- Fixed half of a hinge that tilts a sundial's hour plate and holds it by friction.
- Datum: the pin's axis, which runs east-west. The base lies 10 mm below it and ends in a round edge, 2 mm to the north at the middle; a round bowl wall stands 7.5 mm to the south.
- The moving knuckle is 8 mm wide and 6 mm thick, rounded about the axis. Its leaf passes 4.5 mm above the axis when flat.
- West of the knuckle sit two disc springs, 8 mm across and together 0.75 mm thick when pressed. They push with 92 N and slide in from the side.
- The pin is 2.9 mm brass, hammered over at both ends, and must end flush.
- Two M2 countersunk screws come up through the base, 6.5 mm either side of centre and 4.5 mm south of the axis, reaching 3 mm above it.
- A user may push with 5 N, 90 mm from the axis, also when the leaf is open to 110° and stops against this part's north face.
- Near a compass. 1,200 a year.

The slot's width sets the spring force, so it has to be cut accurately in one solid piece. The bracket is milled from C360 brass bar and cross-drilled through both cheeks at once, which keeps the pin's holes in line.

The slot is 8.75 mm wide, knuckle plus pressed springs, and is offset 0.375 mm west so that the knuckle stays central. It reaches 4.3 mm below the axis, clear of the 8 mm springs. The cheeks are 4.5 and 5.25 mm thick. The thinner one sees 92 N x 4.3 mm on a section of 20 mm³, about 20 MPa, so it hardly spreads.

The cheeks' tops are rounded at 3 mm about the axis, 1.5 mm below the leaf. Countersinks at both ends take the pin's hammered heads.

The foot is 3 mm thick, for the full reach of the screws, and runs 7 mm south, just short of the bowl. Pressed down, the hinge slips by about 170 N mm, or 35 N on each screw. To the north the foot overhangs the base's round edge, by 1 mm at the middle and 2 mm at the corners, so there the hinge tips about the base's edge, 6.5 mm from the screws. Against the open stop, a 5 N push gives about 490 N mm about that edge, or 38 N on each screw.

The part in CadQuery (millimetres):

```python
"""Hinge bracket."""

import cadquery as cq

BASE_Z = 19
BASE_T = 2
DECK = BASE_Z + BASE_T
SCREW_D = 2
HINGE_Y, HINGE_W = 43, 18.5
HINGE_Z = 31
HINGE_T = 6
KNUCKLE_W = 8
HINGE_FOOT, HINGE_FOOT_T, HINGE_SCREWS = 10, 3, [(x, 38.5) for x in (-6.5, 6.5)]
HINGE_SLOT, HINGE_PIN_D, PIN_PLAY, PIN_HEAD = 4.3, 3, 0.1, 0.4  # the pin is peened into countersinks
DISC_GAP = 0.75  # two disc springs, rim to rim, are pressed 0.35 here and push the knuckle on the east cheek with 90 N


def make_hinge_pin(play=PIN_PLAY):
    """Without play: its hole, countersunk at both ends."""
    r, end = (HINGE_PIN_D - play) / 2, HINGE_W / 2
    head_r, neck = HINGE_PIN_D / 2 + PIN_HEAD, end - play / 2 - PIN_HEAD
    return (
        cq.Workplane("XY")
        .polyline([(-end, 0), (-end, head_r), (-neck, r), (neck, r), (end, head_r), (end, 0)])
        .close()
        .revolve(360, (0, 0, 0), (1, 0, 0))
    )


floor, r = DECK - HINGE_Z, HINGE_T / 2
bracket = (
    cq.Workplane("YZ")
    .moveTo(r, 0)
    .threePointArc((0, r), (-r, 0))
    .lineTo(-r, floor + HINGE_FOOT_T)
    .lineTo(r - HINGE_FOOT, floor + HINGE_FOOT_T)
    .lineTo(r - HINGE_FOOT, floor)
    .lineTo(r, floor)
    .close()
    .extrude(HINGE_W / 2, both=True)
)
slot = (
    cq.Workplane("XY")
    .box(KNUCKLE_W + DISC_GAP, HINGE_T + 1, 2 * HINGE_SLOT)
    .translate((-DISC_GAP / 2, 0, 0))
)
screws = (
    cq.Workplane("XY", origin=(0, 0, floor))
    .pushPoints([(x, y - HINGE_Y) for x, y in HINGE_SCREWS])
    .circle(SCREW_D / 2)
    .extrude(HINGE_FOOT_T)
)

result = bracket.cut(slot).cut(screws).cut(make_hinge_pin(play=0))
```
